This is the board of an office desk's side surface, finished size 650 × 1,160 mm and 30 mm thick. Datum: its corner at the wall and the main surface; x runs out from the wall, y along it.

- Edge strips 2 mm thick go on all round and finish flush. The one on the sitter's edge (x = 650) wraps the upper corner at 12 mm outside radius and ends on the face at x = 638.
- M6 screws from below, undone at moves or when a leg is changed: y 31.5, x 38, 102, 293, 357, 548, 612; y 1,130, x 50, 85, 120, 530, 565, 600; y 1,015, x 50, 120, 530, 600.
- Permanent 4.5 mm wood screws from below: x 129 and 201 at y 197, 577, 822, 957; x 313, 443, 573 at y 72.8 and 785.2.
- Leads pass down at the middle of the wall edge.
- Carries 600 N (61 kg) anywhere; wiped daily; white.
- 800 a year.

The surface must be hard, white and flat, and hold many screws from below without a mark on top. I use 30 mm MDF, bought faced with laminate on both sides.

A router bores it from below and cuts the outline in the same set-up, so holes and edges share one datum. The outline stands 2 mm inside the finished size all round, for the strips.

For joints that are undone, the holes are 8 mm wide and 26 mm deep and take threaded inserts 25 mm long, since MDF wears if a screw is driven again and again. They leave 4 mm under the face. The wood screws get 3 mm pilots, 25 mm deep.

The board is then turned over for the front strip's seat: a corner of 10 mm radius and a step 2 mm deep from x = 638, so the strip lies flush with the face.

The cable notch is cut at 32 mm radius. With its strip it leaves an opening 60 × 30 mm, and its round shape lets one strip follow it.

The part in CadQuery (millimetres):

```python
"""Return top, with its underside at z = 0. The brief's datum corner is at y = 1 here, so each y is 1 mm more than in the brief."""

import math

import cadquery as cq

BOARD, BAND = 30, 2  # MDF, bought faced with laminate on both sides
RETURN_L, RETURN_D, SEAM, NOSE_R, NOTCH_R = 1160, 650, 1, 12, 30
PILOT_D, PILOT_DEPTH, INSERT_HOLE, INSERT_DEPTH = 3, 25, 8, 26
RETURN_MID = SEAM + RETURN_L / 2
NOSING_L = RETURN_L - 2 * BAND
MAIN_LADDER, RETURN_SPAN, RETURN_LADDER_INSET = (165, -410), 480, 70
BOLT_OUT, BOLT_IN, BOLT_PITCH = 40, 75, 35  # three screws outboard of each upright and two inboard
STIFF_GAUGE = 72
STIFF_PAIRS = (190, 435, 570)
RETURN_STIFF_Y = 388
JOIN_GAUGE = 64
JOIN_PITCH = 255
SLIDE_ROOM = 13.2
SLIDE_BACK = 2
PENCIL_X = 608
PENCIL_Y = 430
TRAY_W = 660
TRAY_SLIDE_HOLES = (35, 291)
HANGER_HOLE = 13
HANGER_PITCH = 130
HANGER_MID = sum(TRAY_SLIDE_HOLES) / 2
SIDES = (-1, 1)


def plate_holes(span):
    pattern = [(i * BOLT_PITCH, -BOLT_OUT) for i in (-1, 0, 1)] + [(s * BOLT_PITCH, BOLT_IN) for s in SIDES]
    return [(s * span / 2 + x, y) for s in SIDES for x, y in pattern]


# Hole centres, as seen from above the desk
RETURN_LEG_BOLTS = [
    (RETURN_D / 2 + x, SEAM + RETURN_L - RETURN_LADDER_INSET - y) for x, y in plate_holes(RETURN_SPAN)
]
RETURN_JOIN_BOLTS = [
    (RETURN_D / 2 + i * JOIN_PITCH + s * JOIN_GAUGE / 2, SEAM / 2 + JOIN_GAUGE / 2)
    for i in (-1, 0, 1)
    for s in SIDES
]
RETURN_STIFF_SCREWS = [
    (MAIN_LADDER[0] + s * STIFF_GAUGE / 2, RETURN_STIFF_Y + y)
    for y in (-STIFF_PAIRS[0], *STIFF_PAIRS)
    for s in SIDES
]
HANGER_SCREWS = [
    (PENCIL_X - SLIDE_BACK - HANGER_MID + i * HANGER_PITCH, PENCIL_Y + s * (TRAY_W / 2 + SLIDE_ROOM + HANGER_HOLE))
    for s in SIDES
    for i in (-1, 0, 1)
]
RETURN_INSERTS = RETURN_LEG_BOLTS + RETURN_JOIN_BOLTS
RETURN_PILOTS = RETURN_STIFF_SCREWS + HANGER_SCREWS


def holes(points, d, depth):
    """Cutters for blind holes of that depth, up from the underside."""
    return cq.Workplane("XY").pushPoints(points).circle(d / 2).extrude(depth)


notch = cq.Workplane("XY", origin=(0, RETURN_MID, 0)).circle(NOTCH_R + BAND).extrude(BOARD)

# the nosing's seat
seat_x, seat_z, seat_r = RETURN_D - NOSE_R, BOARD - NOSE_R, NOSE_R - BAND
seat = (
    cq.Workplane("XZ", origin=(0, RETURN_MID, 0))
    .moveTo(seat_x, seat_z + seat_r)
    .lineTo(seat_x, BOARD)
    .lineTo(RETURN_D, BOARD)
    .lineTo(RETURN_D, seat_z)
    .lineTo(seat_x + seat_r, seat_z)
    .threePointArc(
        (seat_x + seat_r * math.sqrt(0.5), seat_z + seat_r * math.sqrt(0.5)),
        (seat_x, seat_z + seat_r),
    )
    .close()
    .extrude(RETURN_L / 2, both=True)
)

result = (
    cq.Workplane("XY", origin=(RETURN_D / 2, RETURN_MID, 0))
    .rect(RETURN_D - 2 * BAND, NOSING_L)
    .extrude(BOARD)
    .cut(notch)
    .cut(seat)
    .cut(holes(RETURN_PILOTS, PILOT_D, PILOT_DEPTH))
    .cut(holes(RETURN_INSERTS, INSERT_HOLE, INSERT_DEPTH))
)
```
